A loop of cables lies inside the base of a robot and glides about as the robot turns ±185°. Please design what it rests on, closing the base from below. The cables weigh about 80 N.

Datum is the base's vertical axis, x forward. The opening is a circle of 563 mm, joined at the rear by a bay that reaches x = -358 and y = ±140. The surface round it is 8 mm above the floor. It has five M4 threads on a 586 mm circle, every 72° from +x; their screw heads are 4 mm high.

Four feet reach down to the floor outside this. Stay within a radius of 308 mm towards them, and within y = ±152 beside the bay. Nothing may touch the floor, which can be damp. Quantity: 600 a year.

Height decides the thickness: 8 mm less a 4 mm screw head leaves 4. A 3 mm sheet keeps the heads 1 mm off the floor. Held at its rim, a disc of that thickness sags roughly 1 mm under the cables and its own weight, and there are 5 mm below it.

The outline follows the opening. A disc of 606 mm laps the round part by about 22 mm, which gives the screws a 10 mm edge and stays 5 mm clear of the feet. A tongue, 292 mm wide and reaching to x = -364, laps the bay by 6 mm.

It is S235, cut by laser with its five 4.5 mm holes and left flat, since nothing calls for a bend. Zinc plating guards it against the damp floor. The upper side has no ribs or screw heads for a cable to catch on.

The model, in CadQuery:

```python
"""Cable tray."""

import cadquery as cq

BOX_SILL = (-358, 140, 50)
TRAY_D, TRAY_THICK, TRAY_CIRCLE, TRAY_LAP = 606, 3, 586, 6  # the cables' free turn glides on this sheet

lap = (
    cq.Workplane("XY", origin=(BOX_SILL[0] - TRAY_LAP, 0, 0))
    .box(TRAY_LAP - BOX_SILL[0], 2 * (BOX_SILL[1] + TRAY_LAP), TRAY_THICK, centered=(False, True, False))
    .edges("|Z")
    .fillet(6)
)

tray = (
    cq.Workplane("XY")
    .circle(TRAY_D / 2)
    .extrude(TRAY_THICK)
    .union(lap)
    .faces(">Z")
    .workplane(origin=(0, 0, 0))
    .polarArray(TRAY_CIRCLE / 2, 0, 360, 5)
    .hole(2 * 2.25)
)

result = tray
```
